- Post that holds a quadcopter's top plate 20 mm above its lower deck; six stand in each aircraft, 2,400 a year.
- Both plates are 2.5 mm laminate with clearance holes for M3.
- From above, an M3 screw enters the post by 5.5 mm. From below, one enters by up to 6 mm. Both are tightened to 0.3 N m, about 500 N.
- Two of the posts are gripped by slit plastic sleeves with a 4.91 mm bore, which should spring open by about 0.1 mm. Plastic eyes of 5.4 mm bore slide over four.
- The 400 g load on the top plate pushes with 12 N at full thrust, shared by eight posts.
- Open to grass and dust, in dry weather.

Clamping, not the payload, loads this post. A 5 mm diameter suits both the sleeves and the eyes, and leaves a 1 mm wall round an M3 thread. The section there is 12.6 mm², so 500 N makes 40 MPa, well below what 6061-T6 stands.

It is turned from bar, since everything on it is round. The thread runs 8 mm in from each end, 2 mm past the longest screw, so no screw bottoms before it clamps. Between the threads the 2.5 mm tapping hole goes right through: one drill serves both ends, and chips and fluid can get out. The outer edges have 0.3 mm chamfers, which lead the post into the tight sleeves.

CAD program (CadQuery, mm):

```python
"""Short standoff."""

import cadquery as cq

BAY = 20
POST_D, POST_THREAD, POST_CHAMFER = 5, 8, 0.3


def turned(profile):
    """A solid of revolution about z from (radius, z) corners."""
    return cq.Workplane("XZ").polyline(profile).close().revolve(360, (0, 0, 0), (0, 1, 0))


length = BAY

r, c = POST_D / 2, POST_CHAMFER
result = turned([(1.5, 0), (r - c, 0), (r, c), (r, length - c), (r - c, length), (1.5, length),
                 (1.5, length - POST_THREAD), (1.25, length - POST_THREAD), (1.25, POST_THREAD), (1.5, POST_THREAD)])
```
